We need the uprights for a small welding gantry. Two stand 1480 mm apart and carry a horizontal beam of 100 mm square steel tube, 5 mm thick, whose underside is 193 mm above the foot plates. Each foot plate is 180 mm square, with a 40 mm hole in its middle and M10 cap screws at 72 mm either side of centre both ways, which must stay within reach of a key. Upright, foot and beam are welded together, stress-relieved, and machined afterwards.

Up to 1 kN stands on one upright. If the torch runs into something, the drives can push with 4300 N for a moment, sideways at beam height or upward 0.6 m ahead of the beam. In normal work the torch must hold its place to 0.2 mm, so these may give only a few hundredths. Indoors, some spatter. Plan for 24 a year.

Stiffness decides, and a short closed tube has plenty. I take the beam's own section, 100 x 100 x 5 in S235, so the walls line up at the joint and one bar size serves both.

If a single upright took the whole 4300 N as a cantilever 193 mm high, it would bend 4300 x 193³ / (3 x 210,000 x 2.76 million) = 0.018 mm. The upward push is worse for stress: 4300 x 0.6 = 2580 N m, or about 47 MPa if one upright took it all. The section could be smaller, but its walls would no longer meet the beam's, and the saving on 193 mm of tube is slight.

On the foot plate the screws stand off the post's corners, with about 26 mm from post to screw head, enough for the weld and a key. The plate's central hole lets air out during welding and stress relief, so the post needs no vent. It is a plain square-sawn length with no holes. Small errors in length go out when the welded gantry is machined.

The model, in CadQuery:

```python
"""Gantry post."""

import cadquery as cq

FRAME_TOP = 1005
DECK = 12
DECK_TOP = FRAME_TOP + DECK
X_UNIT_THICK = 17
BED_TOP = 1346
BEAM, BEAM_WALL, BEAM_CORNER = 100, 5, 8
GANTRY_FOOT = (180, 18)
GANTRY_SHIM = 1  # chosen at each foot, so that the screws don't twist the bed
GANTRY_POST = BED_TOP - X_UNIT_THICK - BEAM - DECK_TOP - GANTRY_SHIM - GANTRY_FOOT[1]


def tube(length, wide, high, wall, corner):
    """A hollow section along X, centred."""
    bore = (
        cq.Workplane("XY")
        .box(length, wide - 2 * wall, high - 2 * wall)
        .edges("|X")
        .fillet(corner - wall)
    )
    return cq.Workplane("XY").box(length, wide, high).edges("|X").fillet(corner).cut(bore)


result = tube(GANTRY_POST, BEAM, BEAM, BEAM_WALL, BEAM_CORNER)
```
